A measuring platform above a ship model hangs on two of these links. Measure from the platform's pivot; the elbow's is 95 mm away. At both ends the link runs between cheeks 60 mm apart inside. They carry 8 mm stub pins, and each pin takes a sealed ball bearing, 19 × 6 mm. The link swings between 13 and 48 degrees from level. Near the platform's pivot, a 12 mm gear sector is fixed inside one arm by an M4 screw between two 4 mm dowels. The dowels are 14 and 29.5 mm from the pivot, on a line at 151 degrees to the link. The fore and aft links use opposite arms. That end also lands on a soft pad at the lowest position; the pad's top is 14.3 mm below the pivot. Heel of the model should be as small as possible under a roll moment of up to 23 N m per link. It works just above the water. Ten a year.

Both ends sit inside other parts, so neither has to be an open fork, and I can close the link into a frame. A 16 mm round bar joins the arms at each pivot. The arms' centres are 48 mm apart, so 23 N m puts about 480 N on each, and over 95 mm that is 45 N m of twist at most. Two bars share it, at about 28 MPa each.

The frame is milled from solid 6061. It is 56 mm wide, 2 mm clear of the cheeks on each side, with arms 8 mm thick. Four blind seats, 6 mm deep, take the bearings from outside, and a shallow relief behind each keeps the inner ring free.

Both arms have a tail with reamed dowel holes and a countersunk screw hole, so one shape does for fore and aft. The two dowels stand 15.5 mm apart and carry the gear's torque, so they are held to a position of 0.02 mm. It is hard anodised for the wet, with the bearing seats and dowel holes masked, as the coat would close them by about 0.05 mm.

The model, in FreeCAD:

```python
"""Lower link."""

import math
import FreeCAD as App
import Part
from FreeCAD import Vector

LINK_POSE = 29
CLEAR = {3: 3.4, 4: 4.5, 5: 5.5, 6: 6.6, 8: 9, 10: 11}
SUNK_HEAD = 9.2  # countersink for ISO 10642 M4
LEAD_IN = 0.3
HEAD_W = 96
ARM_T = 8
PIVOT_GAP = 2
UPPER_W = HEAD_W - 2 * (ARM_T + PIVOT_GAP)
LOWER_W = UPPER_W - 2 * (ARM_T + PIVOT_GAP)
PIVOT_BEARING = (19, 6)
SEAT_GRIP = 0.01
SEAT_RELIEF = (15, 0.5)
LINK_L, LINK_BOSS, LINK_W, LINK_BLEND = 95, 12, 18, 10
ROUND_BAR_D, ROUND_BAR_BLEND = 16, 2.5
TAIL_L, TAIL_NOSE, TAIL_ANGLE = 29.5, 4.5, 180 - LINK_POSE  # each arm has a tail, which carries a sector or not, and lands on a pad at the lowest position
SECTOR_DOWELS = (14, TAIL_L)
SECTOR_SCREW = sum(SECTOR_DOWELS) / 2


def polar(radius, angle, z=0):
    return Vector(radius * math.cos(math.radians(angle)), radius * math.sin(math.radians(angle)), z)


def arc(centre, radius, start, end):
    return Part.Arc(*[centre + polar(radius, a) for a in (start, (start + end) / 2, end)]).toShape()


def drill(point, way, d, depth):
    return Part.makeCylinder(d / 2, depth, point, way)


def countersink(point, way, d=CLEAR[4], across=SUNK_HEAD):
    return Part.makeCone(across / 2, d / 2, (across - d) / 2, point, way)


def ream(point, way, d, depth):
    """A bore that fits, with a lead-in at its mouth."""
    return [drill(point, way, d, depth), countersink(point, way, d, d + 2 * LEAD_IN)]


def bearing_seats(xs, width, size):
    """A blind seat in each side, with a relief behind the inner ring."""
    cutters = []
    for side in (-1, 1):
        way = Vector(0, 0, -side)
        for x in xs:
            mouth = Vector(x, 0, side * width / 2)
            cutters += ream(mouth, way, size[0] - SEAT_GRIP, size[1])
            cutters.append(drill(mouth, way, SEAT_RELIEF[0], size[1] + SEAT_RELIEF[1]))
    return cutters


def link_side():
    flank = math.degrees(math.acos((LINK_BOSS - TAIL_NOSE) / TAIL_L))
    upper, lower = TAIL_ANGLE - flank, TAIL_ANGLE + flank
    near, far = Vector(0, 0, 0), Vector(LINK_L, 0, 0)
    nose = polar(TAIL_L, TAIL_ANGLE)

    # centres of the blends between the bosses and the straight edges
    y = LINK_W / 2 + LINK_BLEND
    x = math.sqrt((LINK_BOSS + LINK_BLEND) ** 2 - y ** 2)
    lean = math.degrees(math.atan2(y, x))

    edges = [
        arc(near, LINK_BOSS, lower, 360 - lean),
        arc(Vector(x, -y, 0), LINK_BLEND, 180 - lean, 90),
        Part.makeLine(Vector(x, -LINK_W / 2, 0), Vector(LINK_L - x, -LINK_W / 2, 0)),
        arc(Vector(LINK_L - x, -y, 0), LINK_BLEND, 90, lean),
        arc(far, LINK_BOSS, lean - 180, 180 - lean),
        arc(Vector(LINK_L - x, y, 0), LINK_BLEND, -lean, -90),
        Part.makeLine(Vector(LINK_L - x, LINK_W / 2, 0), Vector(x, LINK_W / 2, 0)),
        arc(Vector(x, y, 0), LINK_BLEND, -90, lean - 180),
        arc(near, LINK_BOSS, lean, upper),
        Part.makeLine(polar(LINK_BOSS, upper), nose + polar(TAIL_NOSE, upper)),
        arc(nose, TAIL_NOSE, upper, lower),
        Part.makeLine(nose + polar(TAIL_NOSE, lower), polar(LINK_BOSS, lower)),
    ]
    return Part.Face(Part.Wire(edges))


width = LOWER_W
round_bars = [0, LINK_L]

half, r, blend = width / 2 - ARM_T, ROUND_BAR_D / 2, ROUND_BAR_BLEND
side_plate = link_side().extrude(Vector(0, 0, ARM_T))
plates = [side_plate.translated(Vector(0, 0, z)) for z in (-width / 2, half)]
bars = [Part.makeCylinder(r, 2 * half, Vector(x, 0, -half)) for x in round_bars]
part = plates[0].multiFuse([plates[1]] + bars).removeSplitter()

# blend the round bars into the plates
bar_ends = [e for e in part.Edges if isinstance(e.Curve, Part.Circle) and abs(e.Curve.Radius - r) < 0.01]
part = part.makeFillet(blend, bar_ends)

cutters = bearing_seats(round_bars, width, PIVOT_BEARING)
for side in (-1, 1):
    way = Vector(0, 0, -side)
    for radius in SECTOR_DOWELS:
        cutters += ream(polar(radius, TAIL_ANGLE, side * width / 2), way, 4, ARM_T)
    screw = polar(SECTOR_SCREW, TAIL_ANGLE, side * width / 2)
    cutters.append(drill(screw, way, CLEAR[4], ARM_T))
    cutters.append(countersink(screw, way))

result = part.cut(cutters).removeSplitter()
Part.show(result)
```
